- Carries one wheel's axle through the wall of a dry hull and keeps out water at 2 bar, 3 bar on test.
- Datum: the hull's outer face, outward positive.
- Hull: 42 mm bore, 15 mm deep, in a round boss of 64 mm; four M4 threads on a 54 mm circle.
- Axle: two 6002 bearings (15 x 32 x 9) at -15 to -6 and 7 to 16 mm; a 20 mm seal land from 16 to 26 mm.
- Seal: 20 x 35 x 7 mm pressure type.
- The wheel's hub begins at 26 mm; around the housing the wheel is open to 113 mm diameter.
- Loads: 143 N at the wheel, 24 mm out; two chain pulls of up to 650 N, 27 and 40 mm inboard.
- 60 a year.

Everything here is round about one axis, so it is turned from 6061 bar in two chuckings, and only the flange's four holes are drilled.

A 41.96 mm spigot fills the full 15 mm of the hull's bore and so supports the inner bearing. Both chains pull inboard of that bearing, so it takes about twice their sum: up to 650 x (38.5 + 51.5) / 22 = 2660 N. A groove in the spigot holds a 2 mm O-ring; 3.5 mm of wall remains between its root and the bearing seat.

The bearing seats are 31.98 mm for a light press. A 28 mm bore between them leaves a shoulder for each outer ring.

The 6 mm flange covers the boss. Water pressure pushes it onto its seat, so the M4 screws don't work against the depth. Outside, a 42 mm neck leaves 3.5 mm around the seal and 2.5 mm beside the screw heads. It ends at 24 mm, 2 mm short of the wheel's hub.

The part in FreeCAD (millimetres):

```python
"""Axle housing."""

import math
import FreeCAD as App
import Part
from FreeCAD import Vector

CLEARANCE = {2: 2.4, 3: 3.4, 4: 4.5, 5: 5.5, 6: 6.6}
PLAY = 0.04
TIGHT = 0.02
RING_GROOVE = 2.65  # for a 2 cord
AXLE_BOSS, AXLE_SPIGOT, AXLE_BOLTS = 64, 42, 27
INNER_BEARING, OUTER_BEARING, AXLE_SEAL, AXLE_FLANGE, AXLE_RING = -15, 7, 17, 6, -9


def groove(d, root, z, width):
    return [(d, z), (root, z), (root, z + width), (d, z + width)]


SEAT_32 = 32 - TIGHT  # N7 for the 6002 bearings
AXLE_HOUSING = [(SEAT_32, INNER_BEARING, 0.5), (AXLE_SPIGOT - PLAY, INNER_BEARING, 0.8), *groove(AXLE_SPIGOT - PLAY, 39, AXLE_RING, RING_GROOVE),
                (AXLE_SPIGOT - PLAY, 0), (AXLE_BOSS, 0, 0.5), (AXLE_BOSS, AXLE_FLANGE, 0.5), (42, AXLE_FLANGE), (42, 24, 0.8), (35, 24, 0.5),
                (35, AXLE_SEAL), (SEAT_32, AXLE_SEAL, 0.3), (SEAT_32, OUTER_BEARING), (28, OUTER_BEARING), (28, -6), (SEAT_32, -6)]


def chamfered(corners):
    """The corners of a half section as points of the XZ plane, chamfers cut."""
    spots, points = [Vector(c[0] / 2, 0, c[1]) for c in corners], []
    for k, corner in enumerate(corners):
        near = (spots[k - 1], spots[(k + 1) % len(spots)])
        points += [spots[k] + (p - spots[k]).normalize() * corner[2] for p in near] if len(corner) > 2 else [spots[k]]
    return points


def half_section(corners):
    points = chamfered(corners)
    return Part.Face(Part.makePolygon(points + points[:1]))


def plain_hole(d, depth, x, y, z):
    return Part.makeCylinder(d / 2, depth, Vector(x, y, z - depth))


def polar(radius, count, start=0):
    return [(radius * math.cos(a), radius * math.sin(a)) for a in (math.radians(start + 360 * k / count) for k in range(count))]


AXLE_SCREWS = polar(AXLE_BOLTS, 4, 45)

housing = half_section(AXLE_HOUSING).revolve(Vector(0, 0, 0), Vector(0, 0, 1), 360)
housing = housing.cut([plain_hole(CLEARANCE[4], AXLE_FLANGE, x, y, AXLE_FLANGE) for x, y in AXLE_SCREWS])

result = housing
Part.show(result)
```
